A hot-plugged optical plug has a two-part shielding shell; this is the upper half, 200,000 a year. Datum: x from the tip, y from the middle, z from the shell's underside, in mm.

- 18.35 wide, 64.5 long, joint at z 6.2. Top at z 8.5 under the host's heat sink; up to z 10 behind x 57.
- Cage stop at x 4.2 in a recess down to z 7.1; keyway y 7.1 to 8.4 as far as x 21.2.
- Cage flaps catch at x 33.8.
- Lower half: joint 0.15 lower before x 23; hooks on both sides, undersides z 4.3, x 8.9 to 9.9; M1.6 threads at x 52.8, y ±6.3.
- Board top z 3.25, pushed up by a soft pad. It sheds part of 2.5 W at x 22 to 29.5, beside an optical block 9 wide.
- Release bridge sweeps x 57.2 to 61.6, z 6.6 to 7.0; its two spring fingers, y ±5.8 to ±7.0, start from x 56.2. Lugs on the release arms, outside y ±8.75, x 39.5 to 41.1 and up to z 7.25, slide 2.4 to the rear and stop there.
- Cable boot: collar 8.8 wide, x 62.1 to 63.6, up to z 7.6; neck 6.8 wide, up to z 7.1, out through the rear wall.
- Shielding strand 0.6 square, squeezed to 0.45.

The top face has to carry heat to the host's sink and the edges have to latch, so I cast the cover in zinc and plate it with nickel.

Two toes at the nose reach under the lower half's hooks with 0.03 mm of interference, which pulls the front down where there is no room for screw heads. They need two side slides. Countersunk screws at the rear sit 0.1 mm below the top face, clear of the sliding heat sink.

Two ribs, 7.0 x 1.6 mm, come down on either side of the optical block to 0.2 mm above the board. A thin layer of gel fills that gap and gives the heat a short way up. Four posts touch the board's top and set its height against the pad.

The roof is 0.7 mm thick over the board. The strand's groove is 0.45 mm deep, and 0.3 mm towards the nose, where the facing wall is 0.15 mm lower. Skirts end in the upper pair of latch shoulders.

The part in FreeCAD (millimetres):

```python
"""Cover."""

import math
import FreeCAD as App
import Part
from FreeCAD import Vector

WIDTH, HEIGHT = 18.35, 8.5
STOP_X, RECESS_Z = 4.2, 7.1  # the cage's roof tab meets the stop face
SHOULDER_X = STOP_X + 29.6  # the cage's flaps drop in behind the shoulders
LEAD_OUT, LEAD_ANGLE = 0.3, 30  # a flap that the cam has lifted rides out over the shoulder's bevel
LEAD_IN = 0.4  # chamfers that find the cage's mouth and spread its flaps
CARD_Z = 2.25
CARD_T = 1.0
HALF, AXIS, BOARD_TOP = WIDTH / 2, HEIGHT / 2, CARD_Z + CARD_T
OUT = HALF + 1
LENGTH, STEP_X, STEP_H = 64.5, 57.0, 0.5
SEAM_Z, SKIRT_Z, SKIRT_Y = 6.2, 5.35, 8.45
EDGE_R, DRAFT = 0.3, 0.5
MOUTH_X = 7.6
RECESS_Y, KEYWAY_X, KEYWAY_Y, WINDOW = 8.4, 21.2, 7.1, 1.8
SCREW_X, SCREW_Y, HEAD_Z = 52.8, 6.3, 8.4
SCREW_D = 1.6
HEAD_D = 3.0
HEAD_H = 0.96
HEAD_RIM = HEAD_H - (HEAD_D - SCREW_D) / 2
RIB_X, RIB_PITCH, RIB_W, RIB_H, RIB_LENGTHS = 58.0, 1.2, 0.7, 0.25, (3.0, 4.4, 5.8, 7.2, 8.6)
CEILING_Z = 7.8
ROOT_R = 0.4
CORE_DRAFT = 2.0
PLAY = 0.1
ROOM_X, ROOM_Y, VAULT_Y = 8.8, 7.6, 6.0
BOSS_X, BOSS_Y, REAR_X = 50.8, 4.8, 63.6
TOE_X, TOE_Z, HOOK_Z = 9.7, 3.45, 4.3
TOE_BITE, RELIEF_X, RELIEF = 0.03, 23.0, 0.15  # the hooks spring the cover's nose down over the relieved walls
POST_XS = (10.9, 26.6)
STROKE = 2.4
SHEET = 0.4
ARM_H = 3.7
CAM_H = 1.5
LUG_X, LUG_L, LUG_H = 39.5, 1.6, 6.0
CAM_X = 30.5
ARM_Y = 8.95
DEEP_Y = 7.85
GROOVE_Y, GROOVE_Z = ARM_Y - SHEET / 2 - PLAY, AXIS - ARM_H / 2 - PLAY
FINGER_X = 56.6
SPRING_LAND = 1.1  # the cover comes down only over each spring's fixed end
NECK_W = 6.8
NECK_H = 5.7
COLLAR_W = 8.8
ANCHOR_X = 53.5
FLANGE_X = 1.0
FLANGE_L = 1.2
CRADLE_X = ANCHOR_X + 3.4
GASKET_D, GASKET_SQUEEZE, GASKET_SEAT = 0.6, 0.15, 0.9  # the strand's free size, its squeeze and its groove's width
GASKET_PATH = [(11.6, 8.0), (28.1, 8.0), (29.0, 7.1), (42.5, 7.1), (43.5, 7.9), (53.5, 7.9), (ANCHOR_X + FLANGE_X + FLANGE_L / 2, 6.3)]
GASKET_TOP = SEAM_Z + GASKET_D - GASKET_SQUEEZE
BOARD_Y = 7.3
PAD_X = 25.8
PAD_L = 7.0
HEAT_X0, HEAT_X1, HEAT_Y, HEAT_W = PAD_X - PAD_L / 2, PAD_X + PAD_L / 2, 4.85, 1.6  # a rib of the cover on each side of the lens block
GEL_T = 0.2  # between each of these ribs and the board
SIDES = (-1, 1)
X_DIR, Y_DIR, Z_DIR = Vector(1, 0, 0), Vector(0, 1, 0), Vector(0, 0, 1)


def both_sides(half):
    """A closed outline from its half on +y."""
    return [*((x, -y) for x, y in half), *reversed(half)]


def oblong(x0, x1, y0, y1):
    return [(x0, y0), (x1, y0), (x1, y1), (x0, y1)]


def polygon(points):
    """A flat face inside a closed run of points."""
    return Part.Face(Part.makePolygon([*points, points[0]]))


def edges_along(shape, direction):
    """The straight edges that run parallel to a direction."""
    return [e for e in shape.Edges if abs(e.tangentAt(e.FirstParameter).dot(direction)) > 0.9999]


def drafted(outline, z0, z1, taper):
    """A narrowing prism on a counterclockwise, square-cornered outline; cones round its re-entrant corners."""
    base = [Vector(x, y, z0) for x, y in outline]
    rise = Vector(0, 0, z1 - z0)
    inset = abs(z1 - z0) * math.tan(math.radians(taper))
    faces = [polygon(base)]
    corners = []  # where the rim reaches and leaves each corner, and the arc between
    for before, point, after in zip(base[-1:] + base[:-1], base, base[1:] + base[:1]):
        n0 = Z_DIR.cross(point - before).normalize()
        n1 = Z_DIR.cross(after - point).normalize()
        if n0.cross(n1).z > 0:
            top = point + rise + (n0 + n1) * inset
            corners.append((top, top, None))
        else:
            start, end = point + rise + n0 * inset, point + rise + n1 * inset
            middle = point + rise + (n0 + n1).normalize() * inset
            corners.append((start, end, Part.Arc(start, middle, end).toShape()))
            faces.append(Part.makeLine(point, end).revolve(point, Z_DIR, 90))
    rim = []
    for i, point in enumerate(base):
        k = (i + 1) % len(base)
        leave, (reach, _, arc) = corners[i][1], corners[k]
        faces.append(polygon([point, base[k], reach, leave]))
        rim.append(Part.makeLine(leave, reach))
        if arc:
            rim.append(arc)
    faces.append(Part.Face(Part.Wire(rim)))
    return Part.Solid(Part.Shell(faces))


def boss(outline, z0, z1, taper=0, pair=False):
    """Extrudes a plan outline from z0 to z1, narrowing by taper; pair repeats it on -y."""
    if taper:
        solid = drafted(outline, z0, z1, taper)
    else:
        solid = polygon([Vector(x, y, z0) for x, y in outline]).extrude(Vector(0, 0, z1 - z0))
    return solid.fuse(solid.mirror(Vector(0, 0, 0), Y_DIR)) if pair else solid


def profile(outline, y0, y1):
    """Extrudes an outline in x and z from y0 to y1, on both sides of the plug."""
    side = polygon([Vector(x, y0, z) for x, z in outline]).extrude(Vector(0, y1 - y0, 0))
    return side.fuse(side.mirror(Vector(0, 0, 0), Y_DIR))


def grip_ribs(z):
    """An arrowhead of ribs for the thumb that pushes the plug home."""
    ribs = []
    for k, length in enumerate(RIB_LENGTHS):
        x = RIB_X + k * RIB_PITCH
        ribs.append(boss(oblong(x - RIB_W / 2, x + RIB_W / 2, -length / 2, length / 2), z, z + RIB_H, 10))
    return ribs


def lead_in(x, edge, way=1, size=LEAD_IN):
    """The corner that a chamfer takes off a front edge; way points out of the metal."""
    return [(x - 1, edge - way * (size + 1)), (x + size + 1, edge + way), (x - 1, edge + way)]


LUG_POCKET = oblong(LUG_X, LUG_X + LUG_L + STROKE, GROOVE_Y, OUT)  # its ends stop the slider
HOLLOW_Y = GROOVE_Y - ARM_Y + DEEP_Y


def bevel(y):
    """The shoulder's bevel, from y in to its square face."""
    return [(SHOULDER_X - (y - HALF + LEAD_OUT) / math.tan(math.radians(LEAD_ANGLE)), y), (SHOULDER_X, HALF - LEAD_OUT)]


cover = boss(oblong(0, LENGTH, -HALF, HALF), SEAM_Z, HEIGHT + STEP_H, DRAFT)
cover = cover.cut(boss(oblong(-1, STEP_X, -OUT, OUT), HEIGHT, HEIGHT + 1))
top_edges = [e for e in edges_along(cover, X_DIR) if e.CenterOfMass.z > SEAM_Z + 1]
cover = cover.makeFillet(EDGE_R, top_edges)

# recess for the cage's stop, keyway and windows
recess = [(-1, -RECESS_Y), (STOP_X, -RECESS_Y), (STOP_X, KEYWAY_Y), (KEYWAY_X, KEYWAY_Y),
          (KEYWAY_X, RECESS_Y), (-1, RECESS_Y)]
cover = cover.cut(boss(recess, HEIGHT, RECESS_Z))
stop_middle = Vector(STOP_X, (KEYWAY_Y - RECESS_Y) / 2, HEIGHT)
stop_edge = min(edges_along(cover, Y_DIR), key=lambda e: e.CenterOfMass.distanceToPoint(stop_middle))
cover = cover.makeFillet(EDGE_R, [stop_edge])
cover = cover.cut(boss(oblong(STOP_X - WINDOW, STOP_X, KEYWAY_Y - WINDOW, KEYWAY_Y), RECESS_Z, SEAM_Z, pair=True))
cover = cover.cut(boss(lead_in(0, HALF), SEAM_Z, HEIGHT, pair=True))
cover = cover.cut(profile(lead_in(0, HEIGHT), 0, OUT))

# rooms over the board, the slider's bridge and the boot's collar
board_room = both_sides([(ROOM_X, VAULT_Y), (HEAT_X0, VAULT_Y), (HEAT_X0, HEAT_Y), (HEAT_X1, HEAT_Y), (HEAT_X1, VAULT_Y),
                         (BOSS_X - 0.5, VAULT_Y), (BOSS_X - 0.5, BOSS_Y - 0.8), (ANCHOR_X, BOSS_Y - 0.8)])
finger, bridge_end = FINGER_X - SHEET - 2 * PLAY, REAR_X - SPRING_LAND
rear_room = both_sides([(CRADLE_X, BOSS_Y + 0.5), (finger, BOSS_Y + 0.5), (finger, SKIRT_Y), (bridge_end, SKIRT_Y),
                        (bridge_end, COLLAR_W / 2 + 0.2), (REAR_X, COLLAR_W / 2 + 0.2)])
cover = cover.cut(boss(board_room, SEAM_Z, CEILING_Z, CORE_DRAFT))
cover = cover.cut(boss(rear_room, SEAM_Z, CEILING_Z, CORE_DRAFT))
# the ceilings' edges and, centred at the same height, the two corners at the keyway's end
root_edges = [e for e in cover.Edges if abs(e.BoundBox.Center.z - CEILING_Z) < 0.01]
cover = cover.makeFillet(ROOT_R, root_edges)
cover = cover.cut(Part.makeBox(3, NECK_W, NECK_H, Vector(LENGTH - 1.5, -NECK_W / 2, AXIS - NECK_H / 2)))

# the gasket's groove, shallower where the base's walls are relieved
gasket_loop = both_sides([(ROOM_X, GASKET_PATH[0][1]), *GASKET_PATH[1:]])
gasket_block = boss(gasket_loop, SEAM_Z, SEAM_Z - 1)
gasket_block = gasket_block.makeFillet(GASKET_D + GASKET_SEAT / 2, edges_along(gasket_block, Z_DIR))
gasket_face = max(gasket_block.Faces, key=lambda f: f.CenterOfMass.z)
seat_outer = gasket_face.makeOffset2D(GASKET_SEAT / 2).extrude(Z_DIR)
seat_inner = gasket_face.makeOffset2D(-GASKET_SEAT / 2).extrude(Z_DIR)
seat = seat_outer.cut(seat_inner)
for x, top in ((GASKET_PATH[0][0], GASKET_TOP - RELIEF), (RELIEF_X, GASKET_TOP)):
    cover = cover.cut(seat.common(boss(oblong(x, LENGTH, -OUT, OUT), SEAM_Z, top)))

# front wall with its two toes, and posts on the board
toe = [(ROOM_X, TOE_Z), (TOE_X, TOE_Z), (TOE_X, HOOK_Z - PLAY), (TOE_X - 2 * PLAY, HOOK_Z + TOE_BITE), (ROOM_X, HOOK_Z + TOE_BITE)]
cover = cover.fuse(boss(oblong(MOUTH_X, ROOM_X, -HALF, HALF), SEAM_Z, TOE_Z))
cover = cover.cut(boss(lead_in(MOUTH_X, HALF), SEAM_Z, TOE_Z, pair=True))
cover = cover.fuse(profile(toe, ROOM_Y, HALF))
for x in POST_XS:
    cover = cover.fuse(boss(oblong(x - 0.6, x + 0.6, BOARD_Y - 1, BOARD_Y), SEAM_Z, BOARD_TOP, 1, True))

# two ribs lead the dies' heat up to the face that the cage's heat sink lies on
cover = cover.fuse(boss(oblong(HEAT_X0, HEAT_X1, HEAT_Y, HEAT_Y + HEAT_W), SEAM_Z, BOARD_TOP + GEL_T, 1, True))

# skirts: the front ones end in the latch shoulders, the rear ones shut the slider in
front_skirt = [(ROOM_X, ROOM_Y), (TOE_X, ROOM_Y), (TOE_X + 0.8, SKIRT_Y), (CAM_X, SKIRT_Y), (CAM_X, HALF), (ROOM_X, HALF)]
shoulder = [*bevel(HALF), (SHOULDER_X, HOLLOW_Y + 1.5 * PLAY), (CAM_X, HOLLOW_Y + 1.5 * PLAY), (CAM_X, HALF)]
cover = cover.fuse(boss(front_skirt, SEAM_Z, SKIRT_Z, pair=True))
cover = cover.fuse(boss(shoulder, SEAM_Z, AXIS + CAM_H / 2 + PLAY, pair=True))
cover = cover.fuse(boss(oblong(STEP_X, LENGTH, SKIRT_Y, HALF), SEAM_Z, GROOVE_Z + PLAY, DRAFT, True))
cover = cover.cut(boss(LUG_POCKET, SEAM_Z, AXIS + LUG_H / 2 + PLAY, pair=True))
cover = cover.multiFuse(grip_ribs(HEIGHT + STEP_H))

# countersunk screws, their heads sunk below the top
head_r, hole_r = HEAD_D / 2 + PLAY, SCREW_D / 2 + PLAY
for side in SIDES:
    head = Vector(SCREW_X, side * SCREW_Y, HEAD_Z - HEAD_RIM + PLAY)
    cover = cover.cut(Part.makeCylinder(head_r, 1, head))
    cover = cover.cut(Part.makeCone(head_r, hole_r, head_r - hole_r, head, -Z_DIR))
    cover = cover.cut(Part.makeCylinder(hole_r, HEIGHT, head, -Z_DIR))

result = cover.removeSplitter()
Part.show(result)
```
